Five flattened heat pipes lie side by side in the window of a cooler's cast frame, soldered to a 1.9 mm copper plate beneath them. A part is needed over the pipes, to share heat among them and to stop the plate from bowing under 1,000 N. Take the window's centre, level with the pipe tops, as datum. The pipes are 2.8 mm thick and cover y ±19.9 mm; the frame continues at the same level from about y ±20.2, and carries 3 mm dowels, 0.6 high, at (0, ±28). Fan feet stand on the frame from x ±5.5 outward and y ±21 outward. The recess ends at x ±13.9, and the fan hangs 1.2 mm above the datum. Everything is soldered in one pass. Yearly need: 20,000.

The part works as the upper skin of a sandwich, so it has to be soldered to every pipe and to the frame. Copper does that and also evens out the heat.

Its thickness is 0.91 mm, which leaves 0.3 mm under the fan. With the skins' middles 4.2 mm apart, the section is ideally about 20 times as stiff as the plate alone, if pipes and solder carry the shear.

The body is 26.6 x 41 mm and covers all five pipes. A tongue 9 mm wide runs out to y ±33 on each side. It passes 1 mm clear of the fan feet and gives nearly 13 mm of soldered overlap on the frame.

Holes of 3.4 mm drop over the dowels, which end below the sheet's top. One thickness and 1 mm corners let a compound die pierce and blank it from strip; it is then nickel plated.

The model, in FreeCAD:

```python
"""Pipe bridge."""

import FreeCAD as App
import Part
from FreeCAD import Vector

BRIDGE_L, BRIDGE_W, BRIDGE_T, BRIDGE_R, TONGUE_W, TONGUE_Y = 26.6, 41, 0.91, 1, 9, 33  # backs the pipes and the plate
DOWEL_Y = 28
DOWEL_HOLE = 3.4


# Covers the flat of the pipes; a tongue reaches the frame on each side, between the brackets' feet.
tongues = Part.makeBox(TONGUE_W, 2 * TONGUE_Y, BRIDGE_T, Vector(-TONGUE_W / 2, -TONGUE_Y, 0))

bridge = Part.makeBox(BRIDGE_L, BRIDGE_W, BRIDGE_T, Vector(-BRIDGE_L / 2, -BRIDGE_W / 2, 0))
bridge = bridge.fuse(tongues).removeSplitter()
upright_edges = [e for e in bridge.Edges if e.BoundBox.ZLength > BRIDGE_T / 2]
bridge = bridge.makeFillet(BRIDGE_R, upright_edges)
for y in (-DOWEL_Y, DOWEL_Y):
    bridge = bridge.cut(Part.makeCylinder(DOWEL_HOLE / 2, BRIDGE_T + 2, Vector(0, y, -1)))

result = bridge
Part.show(result)
```
